A grid for the drip tray under our drink dispenser. Guests push a cup in from the front, and it must stop in the right place by feel.

Datum: centre of the tray, at the grid's upper face.
- Tray: at 6 mm depth the opening is 508.5 x 67.5 mm, corner radius 7 mm. A ledge there is 4 mm wide all round. The tray's rim stands 2.2 mm above the datum.
- Cup: 55 mm base, 80 mm rim, 3 N when full. Its centre belongs 5 mm ahead of the datum.
- Three nozzles above: two 12 mm ahead of the datum, 8 mm left and right; one 2 mm behind it, on the centreline.
- Bay wall: 39 mm behind the datum. The rim must not touch it.

Drips must reach the tray. Washed daily, food-safe, lifted out by hand. 20 a year.

Daily washing and food contact decide the material: HDPE sheet, 6 mm thick, which fills the depth above the ledge. A router cuts it without a tool of its own. At 506.5 x 65.5 mm it has 1 mm of play all round and rests on about 3 mm of ledge.

The cup finds its place in a recess 57 mm wide and 3 mm deep, open to the front and round at the back. As drawn, it fails a cup that is pushed in: the tray's rim stands 2.2 + 3 = 5.2 mm above the recess's floor, and the cup tips over it. A cup of this size that holds 3 N is about 83 mm high, so it leans 83 x 5.2/55 = 8 mm. The tray's rim has its inner edge 34.5 mm ahead of the datum, so just before the base drops in, the cup's rim would reach 55 + 12.5 - 34.5 + 8 = 41 mm behind the datum: it hits the wall at 39 mm. A full cup must also be lifted out over the tray's rim. The grid must become 12 mm thick, with the recess 4 mm deep. The recess's floor then lies 12 - 4 - 6 = 2 mm above the datum, 0.2 mm below the tray's rim, so a cup slides in and out, and stops against the round back.

Once the cup stands in the recess, with 1 mm of play round the base, and the grid's own 1 mm in the tray, the cup's rim stays at least 4 - 1 - 1 = 2 mm off the wall.

Four slots, 6 mm wide and 14 mm apart, run across. Two of them lie straight under the nozzles, so a late drip falls through. They are 110 mm long and reach 15 mm past the cup's rim on each side. The bars between are 8 mm wide and 3 mm thick in the recess; one alone under the full cup sees 3 x 110/4 = 83 N mm, or 7 MPa.

An 18 mm hole near each end lets a finger lift it.

The model, in CadQuery:

```python
"""Drip cover. Lies below the tray's rim. Its seat, open to the front, stops the cup under the nozzles and clear of the wall; its slots reach out beyond the cup.
The origin is the tray's centre at the cover's underside, 6 below the datum on its upper face; the front lies toward -y."""

import cadquery as cq

SIDES = (1, -1)  # the cover's +x end, then its other end
STATION = (540, 360, 540)
CUP_SEAT, CUP_SEAT_D, CUP_SEAT_DEPTH, DRAIN_W, DRAIN_L, DRAIN_PITCH = (STATION[0] / 2, 44), 57, 3, 6, 110, 14
DRIP = (514, 73)
DRIP_Y = 49
DRIP_T = 2.2
DRIP_CORNER = 10
DRAFT = 0.09
COVER_T, COVER_PLAY, FINGER_HOLE = 6, 0.5, (225, 18)


def about(centre, points):
    return [(centre[0] + x, centre[1] + y) for x, y in points]


COVER_SEAT = (0, CUP_SEAT[1] - DRIP_Y)
DRAINS = about(COVER_SEAT, [(0, (k - 1.5) * DRAIN_PITCH) for k in range(4)])
FINGER_HOLES = [(s * FINGER_HOLE[0], 0) for s in SIDES]


def cover_blank():
    inset = DRIP_T + DRAFT * COVER_T + 2 * COVER_PLAY
    return (
        cq.Workplane("XY")
        .rect(DRIP[0] - 2 * inset, DRIP[1] - 2 * inset)
        .extrude(COVER_T)
        .edges("|Z")
        .fillet(DRIP_CORNER - inset)
    )


result = (
    cover_blank()
    .faces(">Z")
    .workplane(origin=(0, 0, 0))
    .pushPoints(DRAINS)
    .slot2D(DRAIN_L, DRAIN_W)
    .cutThruAll()
    .faces(">Z")
    .workplane(origin=(0, 0, 0))
    .pushPoints(FINGER_HOLES)
    .hole(FINGER_HOLE[1])
    .faces(">Z")
    .workplane(origin=(0, 0, 0))
    .pushPoints([(COVER_SEAT[0], COVER_SEAT[1] - CUP_SEAT_D / 4)])
    .slot2D(1.5 * CUP_SEAT_D, CUP_SEAT_D, 90)
    .cutBlind(-CUP_SEAT_DEPTH)
)
```
